Two electronics boxes stand on the sheet-metal deck of an outdoor robot, each on four M5 screws. At every screw we need something between box and deck that keeps rain out of the screw hole and steadies the box, in sun and wet for years.

Take the screw's axis on the deck's top as datum. The screw enters a closed nut whose flange, 12 mm in diameter, stands 2 mm above the deck. The box's floor is pulled down onto that flange, metal to metal, so the gap is always 2 mm. On the smaller box the flat floor ends 20.5 mm from the axis, where its bend begins. On the larger one a drain hole, 39 mm away, must stay open. Eight per robot, 160 a year.

The gap is fixed at 2 mm by the nut's flange, so the part only has to be a little thicker than that and soft. A plain ring of 2.5 mm EPDM sheet is squeezed by 0.5 mm, or 20%. That seals, and once the floor sits on the flange, the screw's clamping force does not depend on rubber. EPDM stands sun and rain.

The bore is 12.5 mm, which clears the 12 mm flange and centres the ring on it during assembly. The outside is 20 mm, which leaves a sealing face 3.75 mm wide. On the smaller box the ring ends 10.5 mm before the bend. The larger box's drain stays well clear.

The smaller box's flat floor has room for 40 mm, but that is too wide for solid rubber. Gripped between deck and floor, such a ring of common 60 Shore A sheet takes about 10 kN to squeeze by 0.5 mm, and a stainless M5 screw yields at about 6 kN, so the floor would stop short of the flange. At 20 mm the ring takes about 0.3 kN, and the box is steadied by the four flanges that it is clamped to.

One size serves both boxes. It is cut from sheet, and needs neither moulding nor glue.

CAD program (OpenSCAD, mm):

```openscad
// Mounting pad.

$fn = 96;

GASKET_HOLE = 12.5;
PAD_D = 20;  // a much wider ring is too stiff for its screw to squeeze
PAD_T = 2.5;
eps = 0.01;

module ring(bore, outside, length) {
    difference() {
        cylinder(d = outside, h = length);
        translate([0, 0, -eps])
            cylinder(d = bore, h = length + 2 * eps);
    }
}

module mounting_pad() {
    ring(GASKET_HOLE, PAD_D, PAD_T);
}

mounting_pad();
```
